- Closes the cord end of a 44.4 square aluminium channel with mains wiring, and anchors the cord against 100 N. 10,000 a year.
- Datum: the channel's end face and centre; y toward the open front.
- Front mouth: 39.4 between lips 1.3 thick, 41.8 inside, over ledges 3.9 below the front and 35.6 apart; the space for the next front plate starts 9.7 in.
- Cord: 8.4 across, 7.4 to 9.4 by maker, at y 7.
- Clamp: a bar 21.6 x 7, 10.5 in, drawn toward the front by two 2.9 x 13 screws at x ±7.8. Its rib, 2 wide and 1.5 high, should press the cord to 6 with 1.5 of travel left.
- Channel screws: 2.9 x 13, at x ±19.2, heads 2.4 high and sunk.
- Rack bracket: two prongs 6 x 1.5, 9 long, inner edges 17.3 apart, 14.5 from centre, on any side; held against 25 N and walled off from the wiring.

The pull should end in this piece, so the saddle is moulded on the plate, all in PA6-GF30 V0. Two mould halves form the cap; a slide from the rear forms the saddle's ribs and pilot holes.

The cord passes a hole of 9.6 with a belled mouth, which clears the thickest cord. Behind it the saddle has two ribs, 2 thick and 3 apart, and the clamp's rib presses between them. Their seats lie at y 10 and the saddle's face at y 4. When the cord is squeezed to 6, the bar still stands 1.5 off that face.

The clamp sits 10.5 in because the bracket pockets reach 6.8; its screw heads, and a driver, pass beyond them.

Those pockets are L-shaped, one at each corner, 1.8 wide and 9.4 deep, with walls of 1.2. Crush ribs 1.3 apart grip the prongs. The channel screws' heads sit in recesses 2.4 deep.

The model, in FreeCAD:

```python
"""Cord cap."""

import math

import FreeCAD as App
import Part
from FreeCAD import Vector

DRAFT = 0.5
PLAY = 0.1
FIT = 0.15
CRUSH_R, CRUSH, CRUSH_LEAD = 0.7, 0.1, 1.2  # V-shaped crush ribs: centre to crest, how far a crest is flattened, lead-in
EDGE = 0.3  # broken edges of the plate's outer face
SIDE = 44.4
CORD_CAP_L = 13.5
CAP_T = 3.8  # the plate of a cap
CORNER_R = 0.8
PORT_X = 19.2
FACE_W = 39
FACE_T, RAIL_W, RAIL_T = 3.8, 41.4, 2.3  # the front's thickness, and its rails under the lips
KEY_AT, KEY_FROM, KEY_W = 14.5, 8.5, 1.8  # L-shaped slots for the brackets
KEY_DEPTH, KEY_WALL = 9.4, 1.2  # each is a blind pocket, walled off from the wiring
EYE_AT, EYE_D, CORD_EYE_X = 16, 2.6, 10.5  # a round eye at the corner of each, and two beside the cord
EYE_DEPTH = 2.5
HEAD_H = 2.4
CLEAR_D = 3.2
NOTCH_D = 6.4
CORD_Y = 7
CORD_HOLE = 9.6
BELL = 1.8
GRIP, TAKE_UP, BITE, RIB_T = 6, 1.5, 1.5, 2  # between the ribs on this cord; how much further the screws can close them; a rib's height and width
CLAMP_L = 21.6
CLAMP_W = 7
CLAMP_IN, CLAMP_SCREW_X, PILOT_D = 10.5, 7.8, 2.5  # the screws lie past the brackets' pockets, where a driver reaches them
SADDLE_H, SHELF_T, WINDOW_W = 11, 2.5, 12.8
CLAMP_Y = CORD_Y - GRIP / 2 - BITE
SADDLE_Y = CLAMP_Y + TAKE_UP
EAR_T = 1.5
PRONG_W = 6
WEB_W = 2 * (KEY_FROM + FIT + PRONG_W)

ORIGIN = Vector(0, 0, 0)
Y_AXIS = Vector(0, 1, 0)
UP = Vector(0, 0, 1)
DOWN = Vector(0, 0, -1)


def both_sides(x):
    return [(x, 0), (-x, 0)]


def draft_inset(height):
    return height * math.tan(math.radians(DRAFT))


def drafted_block(width, depth, height, base, direction):
    """A block that narrows from the centre of its base in this direction."""
    inset = draft_inset(height)
    x, z = width / 2, depth / 2
    block = Part.makeWedge(-x, 0, -z, -z + inset, -x + inset, x, height, z, z - inset, x - inset)
    block.Placement = App.Placement(base, App.Rotation(Y_AXIS, direction))
    return block


def slot_face(length, width):
    """A slot with round ends along x, centred on the origin."""
    r = width / 2
    c = length / 2 - r
    edges = [
        Part.LineSegment(Vector(-c, -r, 0), Vector(c, -r, 0)),
        Part.Arc(Vector(c, -r, 0), Vector(c + r, 0, 0), Vector(c, r, 0)),
        Part.LineSegment(Vector(c, r, 0), Vector(-c, r, 0)),
        Part.Arc(Vector(-c, r, 0), Vector(-c - r, 0, 0), Vector(-c, -r, 0)),
    ]
    return Part.Face(Part.Wire([e.toShape() for e in edges]))


def key_slots(top, depth, wall=0):
    """The four L-shaped slots for the brackets, or the blocks that wall them in, from this height down."""
    arm = KEY_AT + KEY_W / 2 - KEY_FROM
    y = KEY_FROM + arm / 2
    arms = [
        drafted_block(KEY_W + 2 * wall, arm + 2 * wall, depth, Vector(sx * KEY_AT, sy * y, top), DOWN)
        for sx in (1, -1)
        for sy in (1, -1)
    ]
    arms += [a.rotated(ORIGIN, UP, 90) for a in arms]
    return arms[0].multiFuse(arms[1:])


def crush_ribs(angle):
    """The ribs whose crests point in this direction."""
    off = EAR_T / 2 - CRUSH + CRUSH_R
    y = (WEB_W - PRONG_W) / 2
    # the crest leans back so that both flanks slope by 8 degrees
    lean = 2 * CRUSH_LEAD * math.tan(math.radians(8))
    corners = [
        Vector(CRUSH_R * math.cos(math.radians(a)), CRUSH_R * math.sin(math.radians(a)), 0)
        for a in (0, 120, 240)
    ]
    ribs = []
    for x in (KEY_AT, -KEY_AT):
        for s in (1, -1):
            centre = Vector(x - off, s * y, CAP_T - CRUSH_LEAD)
            outline = Part.Face(Part.makePolygon([centre + c for c in corners + corners[:1]]))
            ribs.append(outline.extrude(Vector(0, 0, -KEY_DEPTH)))
            ribs.append(outline.extrude(Vector(-lean, 0, CRUSH_LEAD)))
    return [r.rotated(ORIGIN, UP, angle) for r in ribs]


def cap_openings():
    """Bracket pockets, eyes and screw seats; z = 0 is the profile's end."""
    openings = key_slots(CAP_T, KEY_DEPTH)
    for angle in (0, 90, 180, 270):  # two crush ribs grip each prong; a bracket holds with 40 N or more
        openings = openings.cut(crush_ribs(angle))
    eyes = [
        Part.makeCylinder(EYE_D / 2, EYE_DEPTH, Vector(x, y, CAP_T), DOWN)
        for x in (EYE_AT, -EYE_AT)
        for y in (EYE_AT, -EYE_AT)
    ]
    screws = [
        Part.makeCylinder(CLEAR_D / 2, CAP_T, Vector(x, y, CAP_T), DOWN)
        for x, y in both_sides(PORT_X)
    ]
    notch = slot_face(2 * NOTCH_D, NOTCH_D).extrude(Vector(0, 0, -HEAD_H))
    seats = [notch.translated(Vector(x, y, CAP_T)) for x, y in both_sides(PORT_X + NOTCH_D / 2)]
    return openings.multiFuse(eyes + screws + seats)


def cap_plate():
    """The square plate, with round corners and drafted sides."""
    inset = draft_inset(CAP_T)
    half = SIDE / 2
    c = half - CORNER_R
    section = Part.makePolygon([
        Vector(-half, -c, 0),
        Vector(half, -c, 0),
        Vector(half - inset, -c, CAP_T),
        Vector(-half + inset, -c, CAP_T),
        Vector(-half, -c, 0),
    ])
    bar = Part.Face(section).extrude(Vector(0, 2 * c, 0))
    corner = Part.makeCone(CORNER_R, CORNER_R - inset, CAP_T, Vector(c, c, 0), UP, 90)
    corners = [corner.rotated(ORIGIN, UP, angle) for angle in (0, 90, 180, 270)]
    plate = bar.multiFuse([bar.rotated(ORIGIN, UP, 90)] + corners).removeSplitter()
    outer_face = max(plate.Faces, key=lambda f: f.CenterOfMass.z)
    return plate.makeChamfer(EDGE, outer_face.Edges)


def cap(length):
    """A square plate with a short cover that runs into the profile; y is toward the front."""
    plate = cap_plate()
    shelf = drafted_block(FACE_W, SHELF_T, length - CAP_T, Vector(0, SIDE / 2 - SHELF_T / 2, 0), DOWN)
    rail_from = FACE_W / 2 - RIB_T
    rail_y = SIDE / 2 - FACE_T + RAIL_T / 2
    rails = [
        drafted_block(RAIL_W / 2 - rail_from, RAIL_T, length - CAP_T, Vector(x, rail_y + y, 0), DOWN)
        for x, y in both_sides((rail_from + RAIL_W / 2) / 2)
    ]
    walls = key_slots(0, KEY_DEPTH + KEY_WALL - CAP_T, KEY_WALL)  # walls of the pockets
    return plate.fuse(shelf.multiFuse(rails)).fuse(walls)


def cord_hole():
    r = CORD_HOLE / 2
    bend = BELL * math.sqrt(0.5)
    bottom = Vector(0, CORD_Y, -BELL)
    bottom_edge = Vector(r, CORD_Y, -BELL)
    bell_start = Vector(r, CORD_Y, CAP_T - BELL)
    bell_mid = Vector(r + BELL - bend, CORD_Y, CAP_T - BELL + bend)
    bell_end = Vector(r + BELL, CORD_Y, CAP_T)
    top = Vector(0, CORD_Y, CAP_T)
    edges = [
        Part.LineSegment(bottom, bottom_edge),
        Part.LineSegment(bottom_edge, bell_start),
        Part.Arc(bell_start, bell_mid, bell_end),
        Part.LineSegment(bell_end, top),
        Part.LineSegment(top, bottom),
    ]
    profile = Part.Face(Part.Wire([e.toShape() for e in edges]))
    return profile.revolve(Vector(0, CORD_Y, 0), UP, 360)


def across_cord(inside, x=0):
    """A point on the face of the cord cap's saddle, this far behind the plate."""
    return Vector(x, SADDLE_Y, -inside)


def pilot_holes():
    r = PILOT_D / 2
    return [
        Part.makeCone(r, r - draft_inset(SADDLE_H), SADDLE_H, across_cord(CLAMP_IN, x), Y_AXIS)
        for x, _ in both_sides(CLAMP_SCREW_X)
    ]


window_l = CLAMP_IN - CLAMP_W / 2
saddle = drafted_block(
    CLAMP_L, SADDLE_H, CLAMP_IN + CLAMP_W / 2, Vector(0, SADDLE_Y + SADDLE_H / 2, 0), DOWN
)
# hollowed to two ribs under a shelf
window = drafted_block(WINDOW_W, window_l, SADDLE_H - SHELF_T, across_cord(window_l / 2), Y_AXIS)
gap = drafted_block(CORD_HOLE, CLAMP_W - 2 * RIB_T, SADDLE_H - SHELF_T, across_cord(CLAMP_IN), Y_AXIS)
# the cord's seat in the ribs
seat = (
    slot_face(2 * CORD_HOLE, CORD_HOLE - 2 * PLAY)
    .extrude(Vector(0, 0, 2 * CLAMP_W))
    .rotated(ORIGIN, UP, 90)
    .translated(Vector(0, CORD_Y + GRIP / 2 - CORD_HOLE, -CLAMP_IN - CLAMP_W))
)
cord_eyes = [
    Part.makeCylinder(EYE_D / 2, EYE_DEPTH, Vector(x, y, CAP_T), DOWN)
    for x, y in both_sides(CORD_EYE_X)
]

result = (
    cap(CORD_CAP_L)
    .fuse(saddle)
    .removeSplitter()
    .cut(window)
    .cut(gap)
    .cut(seat)
    .cut(pilot_holes())
    .cut(cord_hole())
    .cut(cord_eyes)
    .cut(cap_openings())
    .removeSplitter()
)
Part.show(result)
```
